This housing joins the robot's forearm to its tilting head and holds the motor that tilts it. Datum: the wrist centre, x forward, y along the tilt axis.

- Forearm tube: flat end at x = -240 with a 94 mm recess 5.5 deep, an O-ring on its floor, and clearance for six M8 on a 57 mm radius, at 50°, 90° and 130° above and below, leaning out by 8°. One 6 mm dowel at y = 57.
- Tilting head: 104 mm wide, with a round nose 120 mm across from 85 to 113 mm ahead of the axis. It tilts by up to 125° and then reaches 114 mm behind the axis.
- Reducer, right side: face y = -80, pilot 108, twelve M5 on 121.
- Bearing, left side: 50 × 72 × 12, from y = 56 to 68, free to slide in its seat.
- Motor: 80 mm square, 135 long, lying along y at x = -172.5, entered from the right. It hangs on a plate on the face y = -80, held by four M5 at 11 mm before and behind the motor's axis, z = ±56.
- Covers: one on each side, each with six M4. Left, on the face y = 70: x = 32, z = ±39; x = -118, z = ±50; x = -198, z = ±38. Right, on the face y = -80: x = -56 and -120, z = ±63; x = -206, z = ±53.
- Clamp for the leads of motor 6, which sits in the tilting head: on the face y = 70, two M3 at x = -60, z = -27 and -41.

The payload is 60 kg, centred up to 302 mm from the wrist centre. Tilt torque peaks at 600 N m. Mass here costs the whole arm. 1,500 a year.

Weight matters most this far out, so I take A356, sand cast on two cores, quenched and aged before milling. The shape is a fork with a motor room behind it, about 330 mm long.

The fork is 108 mm wide, widening to 124 mm at top and bottom for the nose, and 120 mm deep, which clears the 114 mm sweep. The reducer's cheek is 26 mm thick for its pilot and threads. The other is 16 mm and holds the bearing in a 72.03 mm bore, in which the outer ring can slide as the housing warms. The motor room opens to both sides, for the belt drive on the right and the plugs on the left.

At the tube a spigot 4 mm long centres the housing and leaves 1.5 mm for the O-ring. At rest the payload bends this joint with 589 × 0.542 = 319 N m, which pulls the topmost screw with about 1.3 kN. When the tilt torque peaks, the payload bears on the head with up to 600 / 0.302 = 1,987 N, and the joint takes 1,987 × 0.542 = 1,077 N m. That pulls the same screw with about 4.3 kN, still well under an M8's preload of 20 kN.

CAD program (build123d, mm):

```python
"""Wrist housing. A fork with reducer 5 in one cheek and the trunnion's bearing in the other; motor 5 lies across behind it."""

import functools
import math
from collections import namedtuple
from build123d import *

Bolts = namedtuple("Bolts", "m length grip at standard fine", defaults=["ISO4762", 0])  # grip: what lies between head and thread; fine: the pitch, if not coarse
Seat = namedtuple("Seat", "on d depth")  # a machined bore with a lead-in
Land = namedtuple("Land", "on w h r")  # a machined face: width, height and corner radius
Dowel = namedtuple("Dowel", "d length at")
Reducer = namedtuple("Reducer", "name ratio grams output pilot flange length case collar bore case_bolts output_bolts dowel through")
WAYS = {"+X": (1, 0, 0), "-X": (-1, 0, 0), "+Y": (0, 1, 0), "-Y": (0, -1, 0), "+Z": (0, 0, 1), "-Z": (0, 0, -1)}


def facing(way, x=0, y=0, z=0):
    """The plane through a point that looks that way."""
    return Plane((x, y, z), WAYS["+Y" if "X" in way else "+X"], WAYS[way])


def polar(radius, angle):
    return radius * math.cos(math.radians(angle)), radius * math.sin(math.radians(angle))


def circle_of(count, d, first=None):
    """Places on a bolt circle; they straddle the x axis unless the first angle is given."""
    return tuple(polar(d / 2, (180 / count if first is None else first) + 360 * k / count) for k in range(count))


def both_sides(*places):
    return tuple((x, side * y) for side in (1, -1) for x, y in places[::side])


def beside(plane, place):
    return Plane(plane.from_local_coords(place), plane.x_dir, plane.z_dir)


FOREARM = 960
PITCH = {3: 0.5, 4: 0.7, 5: 0.8, 6: 1, 8: 1.25, 10: 1.5, 12: 1.75, 16: 2}
DRAFT = 1.5
LEAD_IN = 0.6
CUT_AWAY = 16
MIDDLE = ((0, 0),)
MARK = (12, 4, 1.5)
REDUCERS = {
    1: Reducer("hollow cycloidal reducer 200C, 34.86:1, 1960 Nm", 34.86, 55000, 260, 300, 347, 102, (12, 90), (30, 60), 76,
               Bolts(12, 50, 30, circle_of(16, 324)), Bolts(16, 50, 25, circle_of(12, 200)), Dowel(10, 24, ((100, 0),)), False),
    2: Reducer("cycloidal reducer 320E, 171:1, 3136 Nm", 171, 44000, 245, 280, 325, 125, (10, 105), (22, 52), 51,
               Bolts(12, 50, 30, circle_of(16, 304)), Bolts(16, 45, 22, circle_of(12, 166)), Dowel(10, 24, ((105, 0),)), False),
    3: Reducer("cycloidal reducer 125N, 161:1, 1225 Nm", 161, 13900, 160, 186, 221, 80, (8, 74), (18, 40), 45,
               Bolts(10, 40, 22, circle_of(16, 204)), Bolts(12, 40, 22, circle_of(12, 120)), Dowel(8, 16, ((68, 0),)), False),
    4: Reducer("hollow cycloidal reducer 186 mm on tapered roller bearings, 59:1, 440 Nm, tilting moment 1850 Nm", 59, 12000, 130, 156, 186, 70, (6, 64), (14, 28), 42,
               Bolts(6, 30, 14, circle_of(16, 172)), Bolts(8, 80, 62, circle_of(12, 106)), Dowel(6, 12, ((53, 0),)), True),
    5: Reducer("flat cycloidal reducer 133 mm, greased for life and sealed on both sides, 81:1, 245 Nm", 81, 3400, 86, 108, 133, 48, (6, 46), (32, 40), 25,
               Bolts(5, 20, 8, circle_of(12, 121)), Bolts(6, 50, 42, circle_of(12, 66)), Dowel(5, 10, ((33, 0),)), True),
    6: Reducer("cycloidal reducer 110 mm, 89:1, 122 Nm", 89, 3000, 80, 90, 110, 60, (4, 56), (9, 21), 29,
               Bolts(5, 20, 12, circle_of(8, 100)), Bolts(6, 16, 7, circle_of(6, 64, 0)[1:]), Dowel(5, 10, ((30, 0),)), False)}
LEAD_CLAMP_BOLTS = Bolts(3, 14, 8.5, both_sides((0, 7)))
WRIST_SEAM = -240
WRIST_BACK = facing("-X", WRIST_SEAM)
TUBE_MOUTH = Seat(facing("+X", FOREARM + WRIST_SEAM), 94, 5.5)  # an O-ring lies on its floor
WRIST_WASHER = (8.4, 16, 1.6)  # ISO 7089
WRIST_BOLTS, WRIST_BOLT_PLACES = Bolts(8, 30, 13 + WRIST_WASHER[2], MIDDLE), [polar(57, a) for a in (50, 90, 130)]  # three above, three below; 20 kN each
WRIST_SPLAY = 8  # the screws lean away from the tube, so that a straight driver passes it
WRIST_DOWEL = Dowel(6, 12, ((57, 0),))
WRIST_R, WRIST_REAR, WRIST_CORNER, FORK_GAP, FORK_DEPTH = 76, -232, 50, 108, 120
FORK_RELIEF = [(FORK_GAP / 2, 50), (62, 64), (62, 100)]  # (y, z) of the cheeks' inner edges, which let the tilt housing's nose pass
WRIST_NEAR, WRIST_FAR = [(0, -2.5), (25, -1), (45, 3), (60, 8), (73, 14.5)], [(0, -2.5), (-83, 0)]
NEAR_FACE, FAR_FACE = facing("+Y", y=70), facing("-Y", y=-80)
NEAR_BOLTS = Bolts(4, 16, 9, both_sides((32, 39), (-118, 50), (-198, 38)))
FAR_BOLTS = Bolts(4, 30, 22, both_sides((-56, 63), (-120, 63), (-206, 53)))
WRIST_NECK, WRIST_BORE, WRIST_SPIGOT, WRIST_PLAY = 134, 82, 4, 0.1
DOME_LAND = Land(facing("-Z", (WRIST_REAR + WRIST_R) / 2), 316, 160, 40)
WRIST_LANDS = [DOME_LAND._replace(on=face.shift_origin(face.origin + DOME_LAND.on.origin)) for face in (NEAR_FACE, FAR_FACE)]
BEARING = (50, 72, 12)
CHEEK_SEAT, BEARING_SEAT = Seat(FAR_FACE, REDUCERS[5].pilot, 28), Seat(NEAR_FACE, BEARING[1] + 0.03, 18)
WRIST_LUG, WRIST_LUG_Y = [(54, -9, 4), (84, -9, 4), (84, 9, 4), (54, 9, 4)], 61.5
WRIST_MARK = Land(facing("+Y", 86, WRIST_LUG_Y - 0.5), *MARK)
WRIST_CLAMP = beside(NEAR_FACE, (-60, 34))  # holds the fixed end of the coil of motor 6's leads
BELT_PITCH = 5
BELT_TEETH = 105
PULLEY_TEETH = 36
BELT_CENTRES = BELT_PITCH * (BELT_TEETH - PULLEY_TEETH) / 2
MOTOR_PLATE_FACE = facing("-Y", -BELT_CENTRES, FAR_FACE.origin.Y)
MOTOR_PLATE_SHEET = 6
SLOT_WASHER = (5.3, 10, 1)  # ISO 7089
MOTOR_PLATE_BOLTS = Bolts(5, 16, MOTOR_PLATE_SHEET + SLOT_WASHER[2], both_sides((-11, 56), (11, 56)))


def turned(profile, on=Plane.XY, mode=Mode.ADD):
    """Revolves corners (radius, height) about the normal of a plane."""
    with BuildSketch(Plane(on.origin, on.x_dir, -on.y_dir)) as half:
        Polygon(*profile, align=None)
    revolve(half.sketch, Axis(on.origin, on.z_dir), mode=mode)


def ring(bore, d, low, high, on=Plane.XY, mode=Mode.ADD):
    turned([(bore / 2, low), (d / 2, low), (d / 2, high), (bore / 2, high)], on, mode)


def block(size, low, high, on=Plane.XY, at=MIDDLE, mode=Mode.ADD):
    """Extrudes a rectangle (width, height, corner radius) between two heights over a plane."""
    with BuildSketch(on.offset(low)) as outline:
        with Locations(*at):
            RectangleRounded(*size) if size[2] else Rectangle(*size[:2])
    extrude(outline.sketch, high - low, dir=on.z_dir, mode=mode)


def rounded_outline(corners, on):
    """A polygon of corners (x, y, radius)."""
    with BuildSketch(on) as outline:
        Polygon(*[c[:2] for c in corners], align=None)
        for x, y, radius in corners:
            if radius:
                fillet(outline.vertices().sort_by_distance((x, y, 0))[0], radius)
    return outline.sketch


def drafted(corners, *heights, on=Plane.XZ, edge=0):
    """A cast pad that tapers from its outline at the parting to each height, with rounded edges there."""
    with BuildPart() as pad:
        for height in heights:
            way = on.z_dir * math.copysign(1, height)
            face = rounded_outline(corners, on).face()
            extrude(face if face.normal_at().dot(way) > 0 else -face, abs(height), taper=DRAFT)
            if edge and abs(height) > edge:
                fillet(pad.faces().sort_by(Axis(on.origin, way))[-1].edges(), edge)
    return pad.part


def face_off(land):
    if land.r == land.w / 2:
        ring(0, land.w, 0, CUT_AWAY, land.on, Mode.SUBTRACT)
    else:
        block(land[1:], 0, CUT_AWAY, land.on, mode=Mode.SUBTRACT)


def bore(seat):
    r = seat.d / 2
    turned([(0, 1), (r + LEAD_IN, 1), (r + LEAD_IN, 0), (r, -LEAD_IN), (r, -seat.depth), (0, -seat.depth)], seat.on, Mode.SUBTRACT)


def sink(profile, on, places):
    """Cuts the same turned hollow at each place."""
    with BuildPart() as hollow:
        turned(profile)
    add([hollow.part.moved(on.location * Pos(x, y)) for x, y in places], mode=Mode.SUBTRACT)


def holes(on, places, d, depth, above=0):
    sink([(0, above), (d / 2, above), (d / 2, -depth), (0, -depth)], on, places)


def pitch_of(bolts):
    return bolts.fine or PITCH[bolts.m]


def thread_depths(bolts):
    """How deep a blind hole is tapped and drilled."""
    thread = math.ceil(bolts.length - bolts.grip + 1.5 * pitch_of(bolts))
    return thread, thread + math.ceil(2 * pitch_of(bolts))


def tap(on, bolts, through=0):
    if through:
        return holes(on, bolts.at, bolts.m, through)
    (thread, drilled), r, core = thread_depths(bolts), bolts.m / 2, round(bolts.m - pitch_of(bolts), 1) / 2
    sink([(0, 0), (r, 0), (r, -thread), (core, -thread), (core, -drilled), (0, -drilled - core * math.tan(math.radians(20)))], on, bolts.at)


def dowel_depth(dowel):
    return dowel.length / 2 + 0.5


def ream(on, dowel):
    holes(on, dowel.at, dowel.d, dowel_depth(dowel))


def wrist_outline(inset, on=Plane.XY):
    r, corner, rear = WRIST_R - inset, WRIST_CORNER - inset, WRIST_REAR + inset
    with BuildSketch(on) as outline:
        with BuildLine():
            ThreePointArc((0, -r), (r, 0), (0, r))
            FilletPolyline((0, r), (rear, r), (rear, -r), (0, -r), radius=corner)
        make_face()
    return outline.sketch


def wrist_loft(levels, on, wall=0):
    """The wrist's side outline, lofted through levels (height, inset) over a plane."""
    return Solid.make_loft([wrist_outline(inset + wall, on.offset(height)).face().outer_wire() for height, inset in levels])


def wrist_screws(x, *sides):
    """Where the wrist's screws above (1) and below (-1) cross the seam, which lies at x; each plane looks toward its screw's head."""
    back, up = polar(1, 180 - WRIST_SPLAY)
    return [Plane((x, y, side * z), (0, -side, 0), (back, 0, side * up)) for side in sides for y, z in WRIST_BOLT_PLACES]


@functools.cache
def wrist_body():
    with BuildPart() as body:
        add(wrist_loft(WRIST_NEAR, facing("+Y")))
        add(wrist_loft(WRIST_FAR, facing("+Y")))
        turned([(0, WRIST_SEAM - 10), (WRIST_NECK / 2, WRIST_SEAM - 10), (WRIST_NECK / 2, WRIST_SEAM), (WRIST_NECK / 2 + 2, -190), (0, -190)], facing("+X"))
        add(drafted(WRIST_LUG, 7, on=facing("+Y", y=WRIST_LUG_Y), edge=2))
    return body.part


@functools.cache
def wrist_room():
    """The room of motor 5, open to both sides and to the tube."""
    motor = facing("+Y", -BELT_CENTRES)
    with BuildPart() as room:
        block((90, 88, 8), -90, -50, motor)
        block((88, 132, 36), -64, 56, motor)
        block((56, 108, 14), 40, 80, motor, at=[(13, 0)])
        ring(0, WRIST_BORE, WRIST_SEAM - 12, -200, facing("+X"))
    return room.part


@functools.cache
def fork_gap():
    with BuildPart() as gap:
        with BuildSketch(Plane.YZ):
            Polygon(*both_sides(*FORK_RELIEF, *((-y, z) for y, z in FORK_RELIEF[::-1])), align=None)
        extrude(amount=FORK_DEPTH, both=True)
        for seat in (CHEEK_SEAT, BEARING_SEAT):
            ring(0, round(seat.d) - 8, -40, 6, seat.on)
    return gap.part


with BuildPart() as wrist:
    add(wrist_body())
    add(wrist_room(), mode=Mode.SUBTRACT)
    add(fork_gap(), mode=Mode.SUBTRACT)
    for land in (*WRIST_LANDS, WRIST_MARK):
        face_off(land)
    spigot = (TUBE_MOUTH.d - WRIST_PLAY) / 2
    turned([(0, WRIST_SPIGOT), (spigot - LEAD_IN, WRIST_SPIGOT), (spigot, WRIST_SPIGOT - LEAD_IN), (spigot, 0), (80, 0), (80, CUT_AWAY), (0, CUT_AWAY)], WRIST_BACK, Mode.SUBTRACT)
    bore(CHEEK_SEAT)
    bore(BEARING_SEAT)
    for on in wrist_screws(WRIST_SEAM, 1, -1):
        holes(on, MIDDLE, WRIST_BOLTS.m, 1, above=1)
        tap(on, WRIST_BOLTS)
    ream(WRIST_BACK, WRIST_DOWEL)
    tap(FAR_FACE, REDUCERS[5].case_bolts)
    tap(MOTOR_PLATE_FACE, MOTOR_PLATE_BOLTS)
    tap(FAR_FACE, FAR_BOLTS)
    tap(NEAR_FACE, NEAR_BOLTS)
    tap(WRIST_CLAMP, LEAD_CLAMP_BOLTS)

result = wrist.part
```
